- One of three uprights in each welded aluminium jaw that grips filled bags.
- Datum: the height of the jaw's pivot axis.
- Square rails, 35 mm, join the uprights at 70 mm above and below the pivot. Their ends are shaped to fit and welded.
- A 6 mm side sheet is welded to the outer side. It starts 130 mm below the pivot; slots in it begin 256 mm below and must stay clear.
- The bag may press against the inner side, so nothing sharp.
- Load: the jaw resists 257 N m about its pivot; one upright may take half of that.
- Any opening at its ends is plugged afterwards.
- Abrasive dust; 2,400 a year.

A round tube offers the bag no edge, whichever way it bulges, and needs only two saw cuts. I take 6061 so that it welds to rails and sheet.

With 40 mm outside diameter, the 35 mm rails land wholly on the tube. The wall is 4 mm. Half the jaw's moment, 130 N m, over a section modulus of 3,700 mm³ gives 35 MPa, which suits a tube softened by welds.

The rod runs from 145 mm above the pivot to 230 below, 375 mm in all. The lower end overlaps the side sheet by 100 mm for its weld and stops 26 mm above the slots. It has no holes or threads, so all six are alike.

CAD program (build123d, mm):

```python
"""Jaw rod."""

from build123d import *

ROD_D = 40
ROD_WALL = 4
ROD_TOP = 145
ROD_BOTTOM = -230


def turned(profile):
    """A body of revolution about z through points (diameter, z); a third number rounds the corner."""
    section = Face(Wire.make_polygon([(d / 2, 0, z) for d, z, *_ in profile]))
    for d, z, radius in (corner for corner in profile if len(corner) == 3):
        section = section.fillet_2d(radius, [section.vertices().sort_by_distance((d / 2, 0, z))[0]])
    return Solid.revolve(section, 360, Axis.Z)


def ring_of(inside, outside, z0, z1):
    return turned([(inside, z0), (outside, z0), (outside, z1), (inside, z1)])


with BuildPart() as rod:
    add(ring_of(ROD_D - 2 * ROD_WALL, ROD_D, ROD_BOTTOM, ROD_TOP))

result = rod.part
```
